This part holds the rubber safety edge across the nose of an indoor patrol robot; 100 are needed a year. Measured from the centre line (x), the drive axle (y) and the floor (z), the edge's flat back lies at y 302 from z 70 to 100, its ends wrap round x ±238 and reach back to y 291, and its lead leaves at x 0, z 84. The part fixes under a base plate at z 100 with M4 threads at x ±98 and ±150, y 282; two panel screws with 15 mm washers at x ±60, y 282 must stay reachable from below, and castors swing behind y 274 wherever x exceeds 106. A full-speed collision presses on the edge with 2 kN at mid-height, spread over at least 150 mm.

The edge needs a flat upright face and the base plate a flat level one, so an angle does both. I cut it from 3 mm S235, bend it once and powder coat it.

The blow acts about 13.5 mm below the flange's middle: 2,000 × 13.5 = 27 N m. Over 150 mm of bend that is 27,000 / (150 × 3² / 6) = 120 MPa, about half of yield.

A blow on an end is worse. The last 50 mm of the angle have no base plate over them, and take 2,000 × 50 / 150 = 667 N. That bends them with 667 × 25 = 16.7 N m and twists them with 667 × 13.5 = 9 N m. With an 11 mm flange, as deep as the edge's returns, that would be 181 MPa on a section modulus of 92 mm³, and 79 MPa in shear. Together that is √(181² + 3 × 79²) = 227 MPa against a yield of 235, which leaves no reserve. So I make their flange 18 mm deep, to y 284. Its section modulus is 248 mm³, so the bending falls to 67 MPa and the shear to 67 MPa, together √(67² + 3 × 67²) = 134 MPa. This flange still clears the side panels by 5 mm, and lets the ends rest on the usual 24 mm bending die, which needs about 17 mm.

The angle is 476 mm long, so the edge's corners fit round its ends. There the flange is 18 mm deep, which also backs the edge's 11 mm returns. It deepens to 28 mm at the outer screws, where it stops at y 274 for the castors, and to 40 mm in the middle.

Two 18 mm holes let the panel screws and their washers pass, so the panel comes off with the bumper in place. A 6 mm hole takes the lead.

CAD program (build123d, mm):

```python
"""Front bumper carrier."""

import math
from functools import cache
from typing import NamedTuple
from build123d import *

RIGHT, FORE, UP = Vector(1, 0, 0), Vector(0, 1, 0), Vector(0, 0, 1)
AFT = -FORE
DOWN = -UP
SIDES = (-1, 1)
FAR = 700  # beyond every face of this part
SHEET_T = 3
PITCH = {3: 0.5, 4: 0.7, 5: 0.8, 6: 1.0, 8: 1.25}
TAP_DRILL = {3: 2.5, 4: 3.3, 5: 4.2, 6: 5.0, 8: 6.8}
CLEAR = {3: 3.4, 4: 4.5, 5: 5.5, 6: 6.6, 8: 9.0}
DRILL_POINT = 140
FLOAT_WASHER = (5.3, 15, 0, 2)


class Holes(NamedTuple):
    """Like holes that enter at the points `at` and run `along`. A tapped hole has its thread's d and depth."""
    at: list
    along: Vector
    d: float
    depth: float
    tap: bool = False
    blind: bool = False
    sink: float = 0
    ream: bool = False

    @property
    def drilled(self):
        return self.depth + (3 * PITCH[self.d] if self.tap and self.blind else 0)

    def seats(self, lift=0):
        return [seat(Vector(p) - self.along * lift, self.along) for p in self.at]


def clearance(at, along, m, depth):
    return Holes(at, along, CLEAR[m], depth)


def seat(point, along):
    """The place of a screw, or of a tool, that points along."""
    return Plane(point, z_dir=-Vector(along)).location


def level(points, z):
    return [(p[0], p[1], z) for p in points]


def pairs(points):
    return [(s * p[0], *p[1:]) for p in points for s in SIDES]


def symmetric(half):
    return [*half, *((-p[0], *p[1:]) for p in half[::-1] if p[0])]


def outline(points, plane=Plane.XY):
    """A face through corners (u, v) or (u, v, radius)."""
    with BuildSketch(plane) as sketch:
        Polygon(*[p[:2] for p in points], align=None)
        for u, v, radius in [p for p in points if len(p) > 2]:
            fillet(sketch.vertices().sort_by_distance((u, v, 0))[0], radius)
    return sketch.sketch


def lathe(points):
    """Revolves a half section of (radius, z) about z."""
    revolve(outline(points, Plane.XZ), Axis.Z)


def bent(path, thickness, radius, plane):
    """The section of a bent sheet whose middle line has the corners of path."""
    ways = [(Vector(b) - Vector(a)).normalized() for a, b in zip(path, path[1:])]
    faces = []
    for side in SIDES:
        face = []
        for p, a, b in zip(path, [ways[0], *ways], [*ways, ways[-1]]):
            q, turn = Vector(p) + UP.cross(a + b) * (side * thickness / 2 / (1 + a.dot(b))), a.cross(b).Z
            face.append((q.X, q.Y, radius + thickness * (turn * side < 0)) if abs(turn) > 0.01 else (q.X, q.Y))
        faces.append(face)
    return outline(faces[0] + faces[1][::-1], plane)


@cache
def drill_shape(d, depth, blind, drilled, tap, sink):
    r, core = d / 2, (TAP_DRILL[d] if tap else d) / 2
    mouth = [(sink / 2, 0), (r, r - sink / 2)] if sink else [(r, 0)]
    floor = [(core, -depth), (core, -drilled)] if drilled > depth else []
    with BuildPart() as tool:
        lathe([(0, 0), *mouth, (r, -depth), *floor, (0, -drilled - blind * core / math.tan(math.radians(DRILL_POINT / 2)))])
    return tool.part


def drill(*rows):
    add([at * drill_shape(h.d, h.depth, h.blind, h.drilled, h.tap, h.sink) for h in rows for at in h.seats()], mode=Mode.SUBTRACT)


CASTOR_H = 100
CASTOR_BAY_X = 106
CROSSBAR_Y = 274
EDGE_LEAD_D = 6
FRONT_SILL_Y = 282
SILL_SCREW_X = 60
FRONT_BUMPER_SCREWS = pairs([(98, FRONT_SILL_Y), (150, FRONT_SILL_Y)])
BUMPER_Z, EDGE_DEPTH, EDGE_LEAD_Z = (70, CASTOR_H), 30, 84
END_FLANGE = 18  # deeper than the edge's returns, for a blow on an end
FRONT_BUMPER_Y, FRONT_BUMPER_X = 332, 268
FRONT_CARRIER_X = FRONT_BUMPER_X - EDGE_DEPTH
FRONT_END_Y = FRONT_BUMPER_Y - EDGE_DEPTH - END_FLANGE
FRONT_CARRIER = [(FRONT_CARRIER_X, FAR), (FRONT_CARRIER_X, FRONT_END_Y, 3), (188, FRONT_END_Y, 6), (171, CROSSBAR_Y, 6), (CASTOR_BAY_X, CROSSBAR_Y, 6), (CASTOR_BAY_X - 12, CROSSBAR_Y - 12, 6)]


def lift(z):
    return Pos(0, 0, z)


face_y = FRONT_BUMPER_Y
shape = FRONT_CARRIER
screws = FRONT_BUMPER_SCREWS
sill_y = FRONT_SILL_Y

half, end = SHEET_T / 2, math.copysign(1, face_y)
web = face_y - end * (EDGE_DEPTH + half)
with BuildPart() as angle:
    extrude(bent([(web, BUMPER_Z[0]), (web, CASTOR_H - half), (0, CASTOR_H - half)], SHEET_T, SHEET_T, Plane.YZ), FAR, RIGHT, both=True)
    extrude(outline(symmetric(shape)), FAR, UP, mode=Mode.INTERSECT)
    drill(clearance(level(screws, CASTOR_H), DOWN, 4, SHEET_T), Holes(level(pairs([(SILL_SCREW_X, sill_y)]), CASTOR_H), DOWN, FLOAT_WASHER[1] + 3, SHEET_T),
          Holes([(0, web + end * half, EDGE_LEAD_Z)], AFT * end, EDGE_LEAD_D, SHEET_T))

result = angle.part
```
